1,500 a year of the piece that carries a hand-turned clamping screw under a camera carriage. The screw presses a pad against the rail's edge and holds the carriage still.

The piece hangs under the carriage plate. Datum: the face it bears on, and the plate's outer edge. The plate has two M3 threads, 12 apart, 7 in from the edge and 4.8 deep. A shallow seat there can hold the piece along the rail.

The screw is M4 and lies level, square to the edge, midway between the threads and 11.5 below the bearing face. On its inner end is a cup, 7 across. Released, the cup's back is 14.7 in from the edge; after 0.7 more outward it must stop. The knob comes to within 4.3 of the plate's edge on the outside.

Tightened by hand, the screw pushes outward with 375 N, and the pad drags with up to 90 N along the rail. A tripod platform may lie 17.5 below the bearing face.

A plain block of 6061, milled from both sides, gives the screw its thread and the plate a firm foot. It measures 22 x 14 x 16.

The depth of 14 puts the inner face where the cup must stop, so the block is also the screw's outward stop. It gives 14 mm of M4 thread, 3.5 diameters, which suits a thread that is turned often. The outer face is flush with the plate's edge and clear of the knob.

The push acts 11.5 below the plate and tips the block with 375 x 11.5 = 4,310 N mm. The two M3 screws, 7 from the outer edge, hold that with 308 N each. They pass up through the block on both sides of the clamping screw, with 2.3 of metal between the holes.

Their heads are countersunk, so nothing stands below the block, which stays 1.5 above a tripod platform. Corner radii of 2 match a milled seat.

CAD program (CadQuery, mm):

```python
"""Lock block. z = 0 bears on the carriage plate, whose outer edge is at y = -7; x runs along the rail."""

import cadquery as cq

M3 = (3, 0.5, 2.5, 3.4)
M4 = (4, 0.7, 3.3, 4.5)
LEAD_IN = 0.3
M3_COUNTERSINK = 6.72
RAIL_Z = 48.5
CARRIAGE_Z = 59.5  # underside of the plate
LOCK_WIDTH, LOCK_DEPTH, LOCK_HEIGHT, LOCK_R, LOCK_SCREW_X = 22, 14, 16, 2, 6
LOCK_SEAT = 0.5

LOCK_DROP = CARRIAGE_Z + LOCK_SEAT - RAIL_Z

result = (
    cq.Workplane("XY")
    .rect(LOCK_WIDTH, LOCK_DEPTH)
    .extrude(-LOCK_HEIGHT)
    .edges("|Z")
    .fillet(LOCK_R)
    .faces("|Z")
    .edges()
    .chamfer(LEAD_IN)
    .faces("<Z")
    .workplane(origin=(0, 0, 0))
    .pushPoints([(-LOCK_SCREW_X, 0), (LOCK_SCREW_X, 0)])
    .cskHole(M3[3], M3_COUNTERSINK, 90)
    .faces("<Y")
    .workplane(origin=(0, 0, -LOCK_DROP))
    .cskHole(M4[0], M4[0] + 2 * LEAD_IN, 90)
)
```
